Needed: the hinge pin for the end joint of a prosthetic finger, 600 a year. Two aluminium ears, each 1.5 mm thick and 9 mm apart, have 2.5 mm holes with little metal round them. Between them turns the fingertip's core, 8.9 mm wide, also bored 2.5 mm, with an M2 thread meeting the bore square at its middle.

Steel links sweep past on both sides, 6.1 mm from the middle, and nothing may touch them. The joint bends 97 degrees. In a clenched fist an overload puts up to 560 N across the pin before a clutch gives way. Sweat reaches it, and a workshop must be able to take it out.

A press fit would strain the thin ears, so the pin runs free in them and is held in the core. A groove at its middle, 2.2 mm wide and 2.0 mm across at the bottom, takes the end of an M2 set screw. Undoing that screw frees the pin.

It is 12 mm long, flush with the ears' outsides, and leaves 0.1 mm to the links on each side. The groove is wider than the screw and does not centre the pin, so the pin must be set flush, with the core midway between the ears, before the screw is tightened on it. The core's end play then takes at most 0.05 mm of that gap. At 2.45 mm it has 0.05 mm of play.

Each ear takes half of 560 N. That shears the pin at 280 / 4.7 = 59 MPa and presses on the ear with about 80 MPa. Bending is harder on it, for it is loose in ears and core and thinnest at its middle. With the load spread along the core, the moment there is 560 x (8.9 + 2 x 1.5) / 8 = 833 N mm, which makes 1,060 MPa on the groove's 2.0 mm. If the core bore only at its edges, 280 x 0.8 = 224 N mm would still make 285 MPa. Stainless steel 303 turns cleanly, but annealed it yields at about 240 MPa, so a pin of it can bend and jam in its holes. The pin must be made of stainless steel 17-4 PH instead, turned and then aged to H900: that yields at about 1,170 MPa and resists sweat about as well as 304. Both ends are chamfered to start in the holes.

CAD program (build123d, mm):

```python
"""Joint pin. It runs free in the ears; a set screw in the tip's core stands in its groove."""

from build123d import *

JOINT_PIN_D = 2.5
PLAY = 0.05
LEAD_IN = 0.3
FINGER_W = 12
PIN_GROOVE = (2, 2.2)


def outline(plane, corners):
    """A sketch through corners (x, y), or (x, y, radius) where they are rounded."""
    with BuildSketch(plane) as sketch:
        with BuildLine():
            Polyline([c[:2] for c in corners], close=True)
        make_face()
        for x, y, radius in (c for c in corners if len(c) > 2):
            fillet(sketch.vertices().sort_by_distance((x, y, 0))[0], radius)
    return sketch.sketch


def turn(profile, mode=Mode.ADD):
    """Revolves (diameter, z) about Z."""
    revolve(outline(Plane.XZ, [(d / 2, *rest) for d, *rest in profile]), Axis.Z, mode=mode)


JOINT_PIN_FIT = JOINT_PIN_D - PLAY
JOINT_PIN_END = [(JOINT_PIN_FIT, FINGER_W / 2 - LEAD_IN / 2), (JOINT_PIN_FIT - LEAD_IN, FINGER_W / 2), (0, FINGER_W / 2)]


def both_ends(end):
    return [(d, -z) for d, z in end[::-1]] + end


def ring_groove(d, z, width, depth):
    turn([(d - 2 * depth, z), (d + 1, z), (d + 1, z + width), (d - 2 * depth, z + width)], Mode.SUBTRACT)


with BuildPart() as part:
    turn(both_ends(JOINT_PIN_END))
    ring_groove(JOINT_PIN_FIT, -PIN_GROOVE[1] / 2, PIN_GROOVE[1], (JOINT_PIN_FIT - PIN_GROOVE[0]) / 2)

result = part.part
```
